We need the motor shaft of a mains circular saw, with its pinion. Measure from the rear end:

- 608 bearing (8 mm bore): 0 to 7 mm.
- Rotor, 12.92 mm bore: 8 to 115 mm, put on from the rear.
- Fan, 12.92 mm bore: gripping from 117 to 122 mm, put on from the front.
- Locking plate, 2 mm thick, at 130 mm. It has a 16 mm hole and a slot 11.4 mm wide, which slides over the shaft to stop it.
- 6000 bearing (10 mm bore): 136 to 144 mm, also from the front.
- Gear on the blade's shaft: 155 to 165.5 mm, 46 teeth, normal module 0.8, 15 degrees left-hand, shift −0.4, centres 22.78 mm apart. The case ends at 168 mm.

The shaft runs at 25,000 rpm. The blade should turn near 4,900. A jam puts 450 N on the teeth. 100,000 a year.

A 5.1:1 ratio to 46 teeth gives a pinion of 9. With so few teeth the hob would undercut the roots, so the profile is shifted by +0.4. The tips then measure 9.7 mm, and the 10 mm bearing still passes over them. The pinion is 12 mm wide and overlaps the gear at both ends.

The pinion overhangs its bearing, so its neck decides the steel. A 6 mm neck lets the hob run out, then rises to the journal in a cove of 16 mm radius. The worst section is 6.2 mm across: 450 N x 9.2 mm / 23 mm³ = 180 MPa, reversing at every turn. Hardened 42CrMo4 carries that. The shaft is turned, hobbed, hardened and ground.

Rotor and fan press on to straight knurls, 13 mm across, against the two faces of a 15 mm collar. Plain seats of 13 mm would be 0.08 mm over the bores, too tight to press along the rotor's 107 mm. So the seats are 12.9 mm, which slides into the bores with 0.02 mm to spare, and so is the length from 122 to 136 mm, which the fan passes on its way. Knurls are then rolled up to 13 mm before hardening: from 75 to 95 mm for the rotor and from 117 to 122 mm for the fan. The program draws them as plain bands, 13 mm across. Two flats 11 mm apart, from 128 to 136 mm, take the locking plate with 0.2 mm of room each side.

The part in FreeCAD (millimetres):

```python
"""Armature shaft. Z runs forward along it, and its rear end lies at Z = -190."""

import FreeCAD as App
import Part
from FreeCAD import Vector
from math import acos, atan, cos, degrees, pi, radians, sin, tan


def around(r, angle):
    return r * cos(radians(angle)), r * sin(radians(angle))


MODULE, HELIX, SHIFT, BACKLASH = 0.8, 15, 0.4, 0.05
PINION_TEETH = 9
PINION_Z = (-36, -24)
MESH_Z = -30
FRONT_BEARING = (10, 26, 8, 15.1, -54)  # 6000
REAR_BEARING = (8, 22, 7, 12.5, -190)  # 608
K5 = 0.006
ROTOR_Z = (-182, -75)
COLLAR_D, COLLAR_FLATS, FLATS_Z, FAN_Z, SHOULDER_D = 12.9, 11, -62, -73, 15  # the collar slides into bores of 12.92
KNURL_D, ROTOR_KNURL_Z, FAN_KNURL_Z = 13, (-115, -95), (FAN_Z, -68)  # straight knurls under rotor and fan, drawn plain over their crests
PINION_NECK, COVE_R, COVE_SLOPE = 6, 16, 28  # the hob runs out along a cove that rises to the journal


def helical_teeth(count, shift, z0, z1):
    """An involute wheel with a tooth on +X at MESH_Z."""
    across = MODULE / cos(radians(HELIX))
    pitch, pressure = count * across / 2, atan(tan(radians(20)) / cos(radians(HELIX)))
    base, root, tip = pitch * cos(pressure), pitch - MODULE * (1.25 - shift), pitch + MODULE * (1 + shift)
    twist = degrees(tan(radians(HELIX)) / pitch)

    def half(r):
        roll = acos(min(base / r, 1))
        return degrees((pi / 2 + 2 * shift * tan(radians(20)) - BACKLASH / across) / count + tan(pressure) - pressure - tan(roll) + roll)

    def flank(points):
        curve = Part.BSplineCurve()
        curve.interpolate(points)
        return curve.toShape()

    radii = [root + (tip - root) * k / 5 for k in range(6)]
    teeth = []
    for k in range(count):
        a = 360 * k / count + twist * (z0 - MESH_Z)
        rising = [Vector(*around(r, a - half(r)), z0) for r in radii]
        falling = [Vector(*around(r, a + half(r)), z0) for r in reversed(radii)]
        teeth.append((rising, falling))

    edges = []
    for k, (rising, falling) in enumerate(teeth):
        following = teeth[(k + 1) % count][0]
        edges += [
            flank(rising),
            Part.makeLine(rising[-1], falling[0]),
            flank(falling),
            Part.makeLine(falling[-1], following[0]),
        ]

    spine = Part.Wire([Part.makeLine(Vector(0, 0, z0), Vector(0, 0, z1))])
    helix = Part.makeHelix(360 / twist, z1 - z0, 1)
    helix.translate(Vector(0, 0, z0))
    sweep = Part.BRepOffsetAPI.MakePipeShell(spine)
    sweep.setAuxiliarySpine(helix, True, 0)
    sweep.add(Part.Wire(edges))
    sweep.build()
    sweep.makeSolid()
    return sweep.shape()


SHAFT = [
    (REAR_BEARING[0] + K5, -190, -183), (11, -183, ROTOR_Z[0]),
    (COLLAR_D, ROTOR_Z[0], ROTOR_KNURL_Z[0]), (KNURL_D, *ROTOR_KNURL_Z), (COLLAR_D, ROTOR_KNURL_Z[1], ROTOR_Z[1]),
    (SHOULDER_D, ROTOR_Z[1], FAN_Z), (KNURL_D, *FAN_KNURL_Z), (COLLAR_D, FAN_KNURL_Z[1], -54),
    (FRONT_BEARING[0] + K5, -54, -45),
]
COVE_Z = SHAFT[-1][2] + (SHAFT[-1][0] - PINION_NECK) / 2 / tan(radians(COVE_SLOPE))


def make_armature_shaft():
    # distance from the corner of the cove to the ends of its arc
    reach = COVE_R * tan(radians(COVE_SLOPE / 2))
    slope = radians(COVE_SLOPE)
    rear = Vector(0, 0, SHAFT[0][1])
    cove_start = Vector(PINION_NECK / 2 + reach * sin(slope), 0, COVE_Z - reach * cos(slope))
    cove_middle = Vector(
        PINION_NECK / 2 + COVE_R * (1 - cos(slope / 2)), 0, COVE_Z + reach - COVE_R * sin(slope / 2)
    )
    cove_end = Vector(PINION_NECK / 2, 0, COVE_Z + reach)
    steps = Part.makePolygon([rear, *[Vector(d / 2, 0, z) for d, *ends in SHAFT for z in ends], cove_start])
    cove = Part.Arc(cove_start, cove_middle, cove_end).toShape()
    neck = Part.makePolygon([cove_end, Vector(PINION_NECK / 2, 0, PINION_Z[0]), Vector(0, 0, PINION_Z[0]), rear])
    profile = Part.Face(Part.Wire(steps.Edges + [cove] + neck.Edges))
    shaft = profile.revolve(Vector(0, 0, 0), Vector(0, 0, 1), 360)
    shaft = shaft.fuse(helical_teeth(PINION_TEETH, SHIFT, *PINION_Z))

    depth = 10 - COLLAR_FLATS / 2
    flats = [
        Part.makeBox(20, depth, FRONT_BEARING[4] - FLATS_Z, Vector(-10, y, FLATS_Z))
        for y in (-10, COLLAR_FLATS / 2)
    ]
    return shaft.cut(flats)


result = make_armature_shaft()
Part.show(result)
```
